- Sets a drone's rear propeller 17 mm further from its motor, so that the blades clear the boom.
- Datum: the motor's front face, on the shaft axis. The face is 19 mm across; the 4 mm shaft stands 5 mm out of it. Two M3 threads lie 6 mm to each side of the axis.
- Propeller hub: 21 mm across and 6 mm thick, with a bore of 4.06 mm and two holes for the same M3 screws, which run through to the motor.
- It turns at up to 9,000 rpm, takes up to 0.85 N m of torque and 30 N of thrust, and must run true.
- Mass here upsets the aircraft's balance.
- Outdoors. Two on each aircraft: 80 a year.

Running true comes first, so the piece is turned. A bore of 4.05 mm takes the motor's shaft, and a pilot 4 mm across and 5 mm long repeats that shaft for the propeller. The bore adds at most 0.025 mm of offset. Both ends have lead-ins.

The body is 18 mm across, just inside the motor's 19 mm face, and 17 mm long as asked. The two long M3 screws clamp the stack, and friction carries the torque: at 1,000 N each, a friction of 0.15 and a 6 mm radius, they hold 1.8 N m against 0.85. Their holes are 3.4 mm.

6061 aluminium keeps its length under that clamping; a plastic would creep and let the screws slacken. Two more holes of 5 mm, across from the screws, take out 1.8 g and leave walls of about 1 mm. They lie opposite each other, so the balance stays. The finished piece weighs about 9 g.

CAD program (FreeCAD, mm):

```python
"""Propeller spacer. It sits on the motor's shaft, and its pilot centres the propeller."""

import FreeCAD as App
import Part
from FreeCAD import Vector

M3_CLEAR = 3.4
MOTOR_SHAFT = 4
PROP_SCREW_X = 6
CAP_CHAMFER = 0.4
SPACER_D, SPACER_LENGTH, SPACER_PILOT = 18, 17, 5  # sets the rear propellers back, so that they pass 20 under their booms in hover
SPACER_BORE, SPACER_BORE_DEPTH, SPACER_HOLE_D, SPACER_HOLE_X = 4.05, 13, 5, 5.5  # the two holes save weight

body = Part.makeCylinder(SPACER_D / 2, SPACER_LENGTH)
pilot = Part.makeCylinder(MOTOR_SHAFT / 2, SPACER_PILOT, Vector(0, 0, SPACER_LENGTH))
top = [e for e in pilot.Edges if e.CenterOfMass.z > SPACER_LENGTH + SPACER_PILOT - 0.01]
pilot = pilot.makeChamfer(CAP_CHAMFER, top)
part = body.fuse(pilot).removeSplitter()

# shaft bore from below, with a 90 degree countersink
sink_r = MOTOR_SHAFT / 2 + CAP_CHAMFER
holes = [
    Part.makeCylinder(SPACER_BORE / 2, SPACER_BORE_DEPTH),
    Part.makeCone(sink_r, 0, sink_r),
]
for side in (-1, 1):
    holes.append(Part.makeCylinder(M3_CLEAR / 2, SPACER_LENGTH + 2, Vector(0, side * PROP_SCREW_X, -1)))
    holes.append(Part.makeCylinder(SPACER_HOLE_D / 2, SPACER_LENGTH + 2, Vector(side * SPACER_HOLE_X, 0, -1)))
for hole in holes:
    part = part.cut(hole)

result = part.removeSplitter()
Part.show(result)
```
